Four air lines run inside a robot arm and must come out on top of its elbow, where students plug in their grippers. We need the block that passes them through, 4,000 a year.

It stands on a flat, painted deck. Take the deck and the block's middle as datum. Two M3 threads, 7.5 mm deep, lie 43 mm apart across the arm. A cover ends 7.5 mm behind the middle, with an opening 10 mm high for the tubes, which runs from 44 mm left of the middle to 20 mm right of it. A socket begins 27.5 mm to the left. In front, the deck is free for 29 mm.

The inner tubes end in straight push-in fittings, M5 with a 4 mm stud and an 8 mm hexagon. The outer side takes the same thread, for fittings or for 5 mm set screws that shut unused lines. Pressure is 5 bar; one line may carry vacuum. Classroom use, with frequent plugging.

Frequent plugging wears threads and pulls on the block, so I use metal: 6061-T6 bar, milled to 52 × 14 × 10 mm and painted. The pressure is trivial for it.

Each line is a single M5 thread tapped right through the 14 mm depth. A 4 mm stud from behind and a 5 mm plug in front leave 5 mm between them, and no cross drilling is needed. A set screw's thread leaks air by itself, so the plugs go in with thread sealant. The pitch is 9.5 mm, because an 8 mm hexagon measures 9.2 over its corners and must turn beside its neighbour. The ports sit 5 mm above the deck, so the hexagons clear it. The outermost hexagons reach 18.9 mm from the middle and so pass the cover's opening.

The two M3 screws stand outside the row, 43 mm apart. Their heads sink 3.5 mm and keep 1.7 mm of wall to the outer ports. At 14 mm deep, the block's back stays 0.5 mm in front of the cover, and it is as high as the opening.

The model, in CadQuery:

```python
"""Air manifold."""

import cadquery as cq

CLEAR = {3: 3.4, 4: 4.5, 5: 5.5, 6: 6.6, 8: 9}

MANIFOLD = (52, 14, 10)
PORT_PITCH = 9.5

block = cq.Workplane("XY").box(*MANIFOLD, centered=(True, True, False)).edges("|Z").fillet(2)

# threads stand at their major diameter
block = (
    block.faces("<Y")
    .workplane(centerOption="CenterOfBoundBox")
    .rarray(PORT_PITCH, 1, 4, 1)
    .hole(5)
)

block = (
    block.faces(">Z")
    .workplane(centerOption="CenterOfBoundBox")
    .rarray(43, 1, 2, 1)
    .cboreHole(CLEAR[3], 6, 3.5)
)

result = block
```
